When a hanging tool of up to 22 kg is let up at 0.5 m/s, this buffer ends the travel of its 4.8 mm wire rope by meeting the rope guide under the balancer. It is threaded on the rope and rests on a flat collar 26 mm across, chamfered 0.4 mm at the edge; above it the guide has a flat underside about 25 mm wide, with a 7 mm slot through which the rope runs. With no tool on the hook the rope presses it against the guide with up to 216 N for hours, in damp air and with some grease coming down the rope, and 4,000 are needed a year.

A hanging tool cannot push the rope upward, so what the buffer has to stop is the rope's own pull, up to 216 N, arriving at 0.5 m/s. A long piece of rubber softens that, and I make it 33 mm. NBR stands the grease, and compression moulding gives the shape in one step.

The top is 33 mm across and flat, so it bridges the 7 mm slot and bears on the guide on both sides. At the collar the rubber rests on about 475 mm², and 216 N makes 0.45 N/mm² there.

The outside narrows to 32.4 mm at the foot, so the piece leaves a mould that parts at the wide end. The bore tapers too, from 5.0 mm at the foot to 4.4 mm at the top. The foot slips over the 4.8 mm rope and the top grips it, which keeps the buffer from riding up. The lower edge is rounded 2 mm.

The model, in CadQuery:

```python
"""Buffer."""

import cadquery as cq

ROPE_D = 4.8
BUFFER_D = 33
BUFFER_L = 33

profile = [(ROPE_D / 2 + 0.1, 0), (BUFFER_D / 2 - 0.3, 0), (BUFFER_D / 2, BUFFER_L), (ROPE_D / 2 - 0.2, BUFFER_L)]

solid = (
    cq.Workplane("XZ")
    .polyline(profile)
    .close()
    .revolve(360, (0, 0, 0), (0, 1, 0))
    .faces("<Z")
    .edges(cq.selectors.RadiusNthSelector(-1))
    .fillet(2)
)

result = solid
```
